A swinging gate must keep 25 wafer frames in a rack. Heights are from the table, other sizes from the pivot line, in mm.

The rack's wall has two blind pivot holes, 3 across and 15 deep: one down from a step at 176.5, one up from a face at 4.2. Notches 3 wide and 2.3 deep in that lower face latch the gate, shut at 25 degrees back from straight inboard, and open straight back. Open, it lies in an upright channel 32 to 41 behind the pivot. The lower hole's mouth has room for a bend: 3.5 out from the pivot line along each notch, 3.4 deep from the face, and a 90 degree countersink 4.4 across for the swing.

A spring of 3.2 bore stands on the step. Its top, at 183.25, pushes up with 2 N under a 1 x 5 cross pin. Pressing down 3 must free the gate, stay off the table and end at a firm stop.

The frames, between 10 and 166 up, push with 38 N when the rack tips. It is washed in water; 1,500 a year.

One piece of wire can be pivot, arms and bar at once, so I bend the gate from 2.8 mm stainless 304, drawn quarter-hard for spring. Four square bends share a radius of 3 and lie in one plane.

The arms are 36 long, which puts the upright in the channel when open. Shut, it crosses every frame.

The lower arm's centre is at 5.1, so the wire seats on the floor of the 2.3 notch. Pressed down 3, it clears the notch by 0.7 and the table by 0.7. The upper end stands 12 deep in its 15 hole and meets the floor after exactly that stroke.

The top arm is at 185.5, which leaves nearly the whole spring on straight wire. A 1 mm cross hole at the foot of the top bend takes the spring's pin. The wire's ends are chamfered 0.3 to enter their holes.

I estimate 300 MPa under the 38 N, against a yield of about 515 MPa. A tilt test must confirm it.

The part in FreeCAD (millimetres):

```python
"""Gate. A wire bow whose two ends lie on the z axis."""

import FreeCAD as App
import Part
from FreeCAD import Vector
from math import sqrt

STEP_Z = 176.5
RELIEF_Z = 4.2
WIRE_D, BEND_R, GATE_ARM = 2.8, 3, 36
GATE_TOP = 185.5
PIVOT_DEPTH = 15
STROKE = 3
NOTCH_DEPTH = 2.3
GATE_BOTTOM = RELIEF_Z + NOTCH_DEPTH - WIRE_D / 2
UPPER_END, LOWER_END = STEP_Z - PIVOT_DEPTH + STROKE, 16
WIRE_CHAMFER = 0.3
SPRING_L = 6.75
GATE_PIN_D = 1
GATE_PIN_Z = STEP_Z + SPRING_L + GATE_PIN_D / 2
GATE_PIN_X = sqrt(BEND_R ** 2 - (GATE_PIN_Z - GATE_TOP + BEND_R) ** 2) - BEND_R  # on the bend's centre line

points = [Vector(0, 0, UPPER_END), Vector(0, 0, GATE_TOP), Vector(-GATE_ARM, 0, GATE_TOP),
          Vector(-GATE_ARM, 0, GATE_BOTTOM), Vector(0, 0, GATE_BOTTOM), Vector(0, 0, LOWER_END)]

# Straight runs joined by right-angled bends
edges = []
start = points[0]
for before, corner, after in zip(points, points[1:], points[2:]):
    u = (corner - before).normalize()
    v = (after - corner).normalize()
    bend_start = corner - u * BEND_R
    bend_mid = corner + (v - u) * (BEND_R * (1 - sqrt(0.5)))
    bend_end = corner + v * BEND_R
    edges.append(Part.LineSegment(start, bend_start).toShape())
    edges.append(Part.Arc(bend_start, bend_mid, bend_end).toShape())
    start = bend_end
edges.append(Part.LineSegment(start, points[-1]).toShape())
path = Part.Wire(edges)

profile = Part.Wire(Part.Circle(points[0], Vector(0, 0, 1), WIRE_D / 2).toShape())
gate = path.makePipeShell([profile], True, False)

end_edges = [e for f in gate.Faces if isinstance(f.Surface, Part.Plane) for e in f.Edges]
gate = gate.makeChamfer(WIRE_CHAMFER, end_edges)

gate = gate.cut(Part.makeCylinder(GATE_PIN_D / 2, 2 * WIRE_D,
                                  Vector(GATE_PIN_X, -WIRE_D, GATE_PIN_Z), Vector(0, 1, 0)))

result = gate
Part.show(result)
```
